Two leads, each 3.5 mm in diameter, leave a rotary table's housing side by side, and a tug on them must not reach their small plugs. This part holds them against the inside of the housing's rear wall. The leads run horizontally along that face, with their centres 2 mm above and below its middle. The wall is 3.5 mm thick and has two countersunk holes for M2 screws, 6.2 mm above and below the middle, entered from outside. A moving pulley comes within 7.5 mm of the wall. The space is 26 mm high, and 11 mm long in the direction of the leads. A fitter must be able to release the leads with hand tools. 1,000 a year, indoors.

The screws come from outside, so the clamp itself has to carry the threads. A printed or moulded saddle would need inserts for M2; a small block of 6061-T6, milled from square bar, can be tapped directly. It is 17 × 6 mm and 5.5 thick, which leaves 2 mm to the pulley. An M2 × 8 screw passes the 3.5 mm wall and gets 4.5 mm of thread.

One notch holds both leads. They measure 7.5 mm across together, and the notch is 7.8 wide. It is 3 mm deep, so the 3.5 mm jackets are squeezed by 0.5 when the feet meet the wall. The feet set the squeeze, so a fitter can't crush the leads by overtightening. Behind the notch, 2.5 mm of metal remains as a bridge.

The part in build123d (millimetres):

```python
"""Cable clamp. Its feet lie on z = 0, against the rear wall; the cables run along y."""

from build123d import *

CLAMP_W = 6
CLAMP_T = 5.5
CLAMP_L = 17
CLAMP_R = 1
CLAMP_NOTCH_W, CLAMP_NOTCH_DEPTH = 7.8, 3  # squeezes the jackets by 0.5 against the rear wall
CLAMP_SCREW_PITCH = 12.4
CLAMP_THREAD = 2
HANGING = (Align.CENTER, Align.CENTER, Align.MAX)

with BuildPart() as clamp:
    with BuildSketch():
        RectangleRounded(CLAMP_L, CLAMP_W, CLAMP_R)
    extrude(amount=-CLAMP_T)
    Box(CLAMP_NOTCH_W, CLAMP_W, CLAMP_NOTCH_DEPTH, align=HANGING, mode=Mode.SUBTRACT)
    with GridLocations(CLAMP_SCREW_PITCH, 0, 2, 1):
        Hole(CLAMP_THREAD / 2)

result = clamp.part
```
